The tail of a twin-boom airplane is an inverted V with a flat top, split in the middle. This is its right half. Distances out are from the seam, y runs aft from the nose, in mm.

- Boom: 8 mm tube, axis 136 out and 98 below the top's mid-plane; it ends at y 705. Its servo lead leaves through the bore.
- Joining plate under the flat top: 32 x 26 x 1.5 across the seam, centred at y 712.
- Ruddervator: 124 long, chord 24, ±20°, hinge line at y 737, centred 70 down the slope from its upper corner. Its four hinge shanks, 2.4 x 13, sit 6.5 and 52 each side of that centre.
- Servo on the inner face: 23 x 12 x 22.5, shaft 38 ahead of the hinge, case 38 to 60 down the slope. Its plug, about 4 x 11 x 18, stays near the boom's end.
- People hold the airplane here: 9.5 N.
- Airplane length at most 850.
- Made by a foam moulder, edges at least 3; 5,000 a year.

Flat top, slope and foot are one piece of bead foam, so the only joint is the seam. The top reaches 19 mm out, and from there the panel falls at 40° to the boom. It is 7 mm thick, with a chord of 81 mm and a 3 mm trailing edge.

The foot swells to 23 mm round the boom. The tube enters a closed socket, then an open bed, and stops against a shoulder at y 705. That gives 47 mm of glued length for a 9.5 N pull at the end. A moving pin in the mould forms the socket.

Everything else opens toward the inner face: the servo's seat, the lead's groove, a room 12.5 mm wide for the plug behind the shoulder, and the joining plate's recess. The servo sinks in only 3.5 mm, half the panel, so foam remains behind it. The groove jogs to pass behind the servo and ahead of the hinge holes, which are drilled after moulding.

The required 3 mm of foam settles three more shapes. Between the servo's seat and the groove, foam would thin to 0.1 mm at the rear lug, break through at the lug's corner, and be 0.8 mm at the case's corner: it is left out from 53 to 63 down the slope, so that the seat opens into the groove there. Between the front lug and the room for the servo's arm, a stub only 2.6 mm wide and 2 mm long would stand: the room reaches the lug instead. The foot's nose is 16 mm wide, which leaves a rim of 3.1 mm round the tube's mouth; a nose of 13 mm would leave only 1.7 mm.

The model, in build123d:

```python
"""Tail right, drawn as the left half and mirrored at the end.

The origin is at the flat top's corner, 19 out from the seam, at mid-thickness. x runs down the slope and z out of the outer face.
y runs aft from the nose until the mirroring, which turns it forward: the boom's end at y 705 lies at -705 in the result.
"""

import math
from bisect import bisect
from functools import cache
from itertools import accumulate
from build123d import *

LENGTH = 763
THRUST_Z = 77  # the motor's axis and both booms
GLUE = 0.1  # play of a glued seat
DRAFT = 2
THIN_PLY = 1.5
EDGE = 3  # trailing edges, the least that the foam fills
WEDGE = 6.5  # angle between the faces of a control surface
BOOM_X = 136
BOOM_D = 8
BOOM_Y = (292, 705)
LEAD_WAY = 6  # through the shoulder that stops each end of a boom
TAIL_SLOPE, TAIL_FLAT, TAIL_T = 40, 19, 7
TAIL_LE, TAIL_TE = 680, 761
FOOT = [(657, 8, -8, 8, 0, 2, 2), (661, 8.5, -8.5, 8.5, 0, 2.3, 2.3), (670, 10.7, -10.7, 10.7, 0, 2.9, 2.9), (684, 11.5, -11.5, 11.5, 0, 3.5, 3.5),
        (750, 11.5, -11.5, 11.5, 0, 3.5, 3.5), (760, 11, -11, 11, 0, 3.5, 3.5), (LENGTH, 9.5, -9.5, 9.5, 0, 3.2, 3.2)]
FOOT_SOCKET_END, FOOT_ROOM = 684, (12.5, 709, 754)  # the room for the tail servo's plug: width, from y, to y
TAIL_GROOVE_W, TAIL_GROOVE_Y, TAIL_GROOVE_JOG = 4, (723, 717), (57, 64)  # it passes behind the servo, then ahead of the hinges
TAIL_PLATE, TAIL_PLATE_Y = (32, 26), 712  # let into the flat top from below, it lines up and joins the halves
RUDDER_AT, RUDDER_LENGTH, RUDDER_CHORD, RUDDER_THROW = 70, 124, 24, 20  # its middle is measured down the slope
HINGE_GAP = 0.6
END_GAP = 1.5
POINT_D = 2.4
POINT_L = 13
POINT_HOLE, POINT_DEPTH = POINT_D + GLUE, POINT_L + 0.5
RUDDER_POINTS = (52, 6.5, -6.5, -52)
HORN_HOLES = [(0.5, -11), (2.3, -7.6)]
HORN_STEM_X = 10
WIRE = 1
JOG = 6.4
WIRE_SPARE = 6
ARM, ARM_T = 12, 1.5
RUDDER_SERVO = (-38, -8.8)
SERVO = (23, 12, 22.5)
SERVO_SHAFT = 6
SERVO_LUGS = (32, 16, 2.5)
SERVO_TOP = 32
HALF = (-90, 90)
RING = (50, 410)


def tan(degrees):
    return math.tan(math.radians(degrees))


def cos(degrees):
    return math.cos(math.radians(degrees))


def sin(degrees):
    return math.sin(math.radians(degrees))


def block(x0, x1, y0, y1, z0, z1):
    return Solid.make_box(x1 - x0, y1 - y0, z1 - z0, Plane((x0, y0, z0)))


def pocket(x0, x1, y0, y1, floor, depth):
    """A block that has these sizes at its floor and widens from there by the draft: downward, or upward if the depth is negative."""
    grow = abs(depth) * tan(DRAFT)
    rim = lambda g, z: Wire.make_polygon([(x0 - g, y0 - g, z), (x1 + g, y0 - g, z), (x1 + g, y1 + g, z), (x0 - g, y1 + g, z)])
    return Solid.make_loft([rim(0, floor), rim(grow, floor - depth)], ruled=True)


def rod(d, start, way, length):
    return Solid.make_cylinder(d / 2, length, Plane(start, z_dir=way))


def hole(d, start, way, depth):
    """A drilled hole, with the drill's point."""
    point = Solid.make_cone(d / 2, 0, d / 2 / tan(59), Plane(Vector(start) + Vector(way) * depth, z_dir=way))
    return rod(d, start, way, depth).fuse(point)


def prism(points, along):
    return Solid.extrude(Face(Wire.make_polygon(points)), along)


def channel(d, start, way, length, depth=20):
    """A round-bottomed groove for a tube, open downward."""
    way = Vector(way)
    at, side, down = Vector(start), way.cross(Vector(0, 0, 1)) * d / 2, Vector(0, 0, -depth)
    walls = Wire.make_polygon([at + side, at + side + down, at - side + down, at - side], close=False)
    return Solid.extrude(Face(Wire([*walls.edges(), Edge.make_three_point_arc(at - side, at + Vector(0, 0, d / 2), at + side)])), way * length)


def oval(row, sweep, x, count=28):
    """One section of a rounded body: its left HALF or the whole RING."""
    y, half, bottom, top, mid, below, above = row
    fine = []
    for k in range(721):
        a = sweep[0] + (sweep[1] - sweep[0]) * k / 720
        c, s = round(cos(a), 12), round(sin(a), 12)
        high, n = (top - mid, above) if s >= 0 else (bottom - mid, below)
        fine.append(Vector(x + half * math.copysign(abs(c) ** (2 / n), c), y, mid + high * abs(s) ** (2 / n)))
    run = [0, *accumulate((b - a).length for a, b in zip(fine, fine[1:]))]
    spots = [(bisect(run, s := run[-1] * k / count) - 1, s) for k in range(count)]
    points = [fine[i] + (fine[i + 1] - fine[i]) * ((s - run[i]) / (run[i + 1] - run[i])) for i, s in spots]
    if sweep == RING:
        way = lambda k: (points[(k + 1) % count] - points[k - 1]) / 2
        return Wire([Edge.make_spline((points * 2)[k:k + count // 2 + 1], [way(k), way((k + count // 2) % count)], parameters=list(range(count // 2 + 1)), scale=False) for k in (0, count // 2)])
    return Wire([Edge.make_spline([*points, fine[-1]], parameters=list(range(count + 1))), Edge.make_line(fine[-1], fine[0])])


def even(rows, count):
    """Rows at even steps, on curves that pass through the given ones and never overshoot them."""
    steps = [math.hypot(b[0] - a[0], 2 * max(abs(v - u) for u, v in zip(a[1:4], b[1:4]))) for a, b in zip(rows, rows[1:])]
    rates = [[(v - u) / h for u, v in zip(a, b)] for a, b, h in zip(rows, rows[1:], steps)]
    slopes = [rates[0], *([2 * p * q / (p + q) if p * q > 0 else 0 for p, q in zip(a, b)] for a, b in zip(rates, rates[1:])), rates[-1]]
    out = []
    for i in range(count):
        s, k = i * sum(steps) / (count - 1), 0
        while k < len(steps) - 1 and s > steps[k]:
            s, k = s - steps[k], k + 1
        t, h = s / steps[k], steps[k]
        out.append([(1 + 2 * t) * (1 - t) ** 2 * a + t * (1 - t) ** 2 * h * p + t * t * (3 - 2 * t) * b + t * t * (t - 1) * h * q
                    for a, b, p, q in zip(rows[k], rows[k + 1], slopes[k], slopes[k + 1])])
    return out


def body(rows, sweep, x=0.0, count=14):
    """A smooth solid along y through rows, centred on x. A HALF body starts at x, and its rows' widths count from the centre plane."""
    if sweep == HALF:
        rows = [(r[0], r[1] - x, *r[2:]) for r in rows]
    return Solid.make_loft([oval(row, sweep, x) for row in even(rows, count)])


def within(plane, origin, x_dir=(1, 0, 0), z_dir=(0, 0, 1)):
    """A plane that is given in the coordinates of another."""
    way = lambda v: plane.from_local_coords(v) - plane.origin
    return Plane(plane.from_local_coords(origin), way(x_dir), way(z_dir))


def pitched(plane, degrees):
    """The plane with its x raised toward its z."""
    return within(plane, (0, 0, 0), (cos(degrees), 0, sin(degrees)), (-sin(degrees), 0, cos(degrees)))


def tail_foil(origin, up):
    """The tail's symmetric section, standing at origin with its thickness along up."""
    at = lambda y, h: origin + Vector(0, y, 0) + up * h
    t, knee = TAIL_T / 2, TAIL_TE - (TAIL_T - EDGE) / 2 / tan(WEDGE / 2)
    curve = [(18, t), (8, 0.86 * t), (2, 0.5 * t)]
    points = [*(at(TAIL_LE + y, h) for y, h in curve), at(TAIL_LE, 0), *(at(TAIL_LE + y, -h) for y, h in curve[::-1])]
    nose = Edge.make_spline(points, [Vector(0, -12, 0), Vector(0, 12, 0)], parameters=list(range(7)), scale=False)
    corners = [points[-1], at(knee, -t), at(TAIL_TE, -EDGE / 2), at(TAIL_TE, EDGE / 2), at(knee, t), points[0]]
    return Wire([nose, *(Edge.make_line(a, b) for a, b in zip(corners, corners[1:]))])


class Linkage:
    """A control surface with its servo, arm, rod and horn. On hinge, x points aft, y along the hinge line toward the servo's case, z to the upper skin."""

    def __init__(self, hinge, rise, chord, ends, shaft, throw, points):
        self.hinge, self.chord, self.ends, self.shaft, self.throw = hinge, chord, ends, shaft, throw
        self.depth = EDGE + chord * tan(WEDGE)
        self.surface, self.skin = pitched(hinge, rise), pitched(hinge, rise - WEDGE)
        self.horn = within(self.surface, (0, 0, -self.depth))
        self.plate = within(self.skin, (HORN_STEM_X / cos(WEDGE), 0, 0))
        self.axis = pitched(within(self.surface, (0, 0, -self.depth / 2)), -WEDGE / 2)
        self.points = [within(self.axis, (0, y, 0)) for y in points]
        self.servo = within(hinge, (shaft[0], SERVO_TOP + GLUE, shaft[1]), (1, 0, 0), (0, -1, 0))
        self.arm = within(hinge, (shaft[0], SERVO_TOP + GLUE, shaft[1]), (0, 0, -1), (0, -1, 0))
        pin, eye = hinge.from_local_coords((shaft[0], 0, shaft[1] - ARM)), self.horn.from_local_coords((HORN_HOLES[0][0], 0, HORN_HOLES[0][1]))
        self.rod_length = round((eye - pin).length + WIRE_SPARE)
        self.rod = Plane(eye, eye - pin, hinge.y_dir)
        self.barrel = Plane(pin, eye - pin, -hinge.y_dir)
        self.set_screw = self.barrel.offset(JOG / 2 + WIRE / 2 + 3)
        self.nut = self.barrel.offset(-ARM_T - 2 * GLUE - 1.6)

    def cut_out(self):
        return block(-HINGE_GAP / 2, self.chord + 10, self.ends[0] - END_GAP, self.ends[1] + END_GAP, -12, 12).moved(self.surface.location)

    def point_holes(self, way, on):
        """Start and direction of the hinge points' holes, ahead (-1) or aft (1), in the coordinates of the plane on."""
        return [(start := on.to_local_coords(p.origin), on.to_local_coords(p.origin + p.x_dir * way) - start) for p in self.points]

    def servo_pockets(self):
        """For the case, its lugs, and its gear cap and arm."""
        x, floor, base = self.shaft[0] - SERVO_SHAFT, self.shaft[1] + SERVO[1] / 2, SERVO_TOP + GLUE
        lug = (SERVO_LUGS[0] - SERVO[0]) / 2 + 0.3
        return [p.moved(self.hinge.location) for p in (
            pocket(x, x + SERVO[0], base - SERVO[2], base, floor, 16),
            pocket(x - lug, x + SERVO[0] + lug, base - SERVO_LUGS[1] - SERVO_LUGS[2] - 0.2, base - SERVO_LUGS[1] + 0.2, floor, 16),
            pocket(x - 2, x + 17, -3, base - SERVO_LUGS[1] - 1, floor, 16))]  # it reaches the front lug, so that no thin stub stands between


TAIL_RUN = (BOOM_X - TAIL_FLAT) / cos(TAIL_SLOPE)
TAIL = Plane((TAIL_FLAT, 0, THRUST_Z + TAIL_RUN * sin(TAIL_SLOPE)), (cos(TAIL_SLOPE), 0, -sin(TAIL_SLOPE)), (sin(TAIL_SLOPE), 0, cos(TAIL_SLOPE)))
TAIL_SEAM = Vector(-cos(TAIL_SLOPE), 0, -sin(TAIL_SLOPE)) * TAIL_FLAT
TAIL_UP = Vector(-sin(TAIL_SLOPE), 0, cos(TAIL_SLOPE))
RUDDER = Linkage(within(TAIL, (RUDDER_AT, TAIL_TE - RUDDER_CHORD, EDGE / 2 + RUDDER_CHORD * tan(WEDGE / 2)), (0, 1, 0)), WEDGE / 2, RUDDER_CHORD,
                 (-RUDDER_LENGTH / 2, RUDDER_LENGTH / 2), RUDDER_SERVO, RUDDER_THROW, RUDDER_POINTS)
TAIL_PLATE_Z = TAIL.origin.Z - TAIL_T / 2


def point_holes(link, way, on):
    return [hole(POINT_HOLE, start, along, POINT_DEPTH) for start, along in link.point_holes(way, on)]


@cache
def tail_skin():
    """The left half: half of the flat top, the sloping panel and the foot."""
    mitre = Vector(-tan(TAIL_SLOPE / 2), 0, 1)
    with BuildPart() as skin:
        add(Solid.make_loft([tail_foil(TAIL_SEAM, TAIL_UP), tail_foil(Vector(), mitre), tail_foil(Vector(TAIL_RUN, 0, 0), Vector(0, 0, 1))], ruled=True))
        add(body(FOOT, RING, TAIL_RUN, 24))
        add(RUDDER.cut_out().moved(TAIL.location.inverse()), mode=Mode.SUBTRACT)
    return skin.part


def boom_socket():
    """With a lead-in at the foot's nose."""
    r, mouth = (BOOM_D + GLUE) / 2, Plane((TAIL_RUN, FOOT[0][0] + 0.8, 0), z_dir=(0, -1, 0))
    with BuildPart() as socket:
        add(rod(2 * r, (TAIL_RUN, FOOT_SOCKET_END, 0), (0, -1, 0), 60))
        add(Solid.make_cone(r, r + 1, 1, mouth))
        add(Solid.make_cylinder(r + 1, 32, mouth.offset(1)))
    return socket.part


def tail_pockets():
    """What is moulded into the inner face: the servo's seat, the groove of its lead, the room for its plug, the boom's bed with its shoulder, and the tail plate's recess."""
    case, half, (behind, ahead), (x0, x1) = RUDDER_AT - SERVO_TOP, TAIL_GROOVE_W / 2, TAIL_GROOVE_Y, TAIL_GROOVE_JOG
    width, front, rear = FOOT_ROOM
    groove = [(case + 0.5, behind - 12), (case + 9, behind - 12), (case + 9, behind - half), (x0 - 4, behind - half), (x0 - 4, ahead - half),  # from here the servo's seat opens into it: foam between them would be too thin
              (x1 + 2, ahead - half), (x1 + 2, ahead + half), (x1 + 1, ahead + half), (x0 + 1, behind + half), (case + 0.5, behind + half)]
    recess = block(-5, TAIL_PLATE[0] / 2 + GLUE, TAIL_PLATE_Y - TAIL_PLATE[1] / 2 - GLUE, TAIL_PLATE_Y + TAIL_PLATE[1] / 2 + GLUE, TAIL_PLATE_Z - 2, TAIL_PLATE_Z + THIN_PLY)
    return [*(p.moved(TAIL.location.inverse()) for p in (*RUDDER.servo_pockets(), recess)),
            channel(BOOM_D + GLUE, (TAIL_RUN, FOOT_SOCKET_END, 0), (0, 1, 0), BOOM_Y[1] - FOOT_SOCKET_END),
            channel(LEAD_WAY, (TAIL_RUN, BOOM_Y[1] - 1, 0), (0, 1, 0), front - BOOM_Y[1] + 2),
            pocket(TAIL_RUN - width / 2, TAIL_RUN + width / 2, front, rear, 6, 22),
            prism([(x, y, -0.4) for x, y in groove], (0, 0, -10)),
            pocket(x1, TAIL_RUN, ahead - half - GLUE, ahead + half + GLUE, -0.5, 15)]


@cache
def make_tail_left():
    with BuildPart() as tail:
        add(tail_skin())
        for shape in (*tail_pockets(), boom_socket(), *point_holes(RUDDER, -1, TAIL)):
            add(shape, mode=Mode.SUBTRACT)
    return tail.part


result = make_tail_left().mirror(Plane.XZ)
```
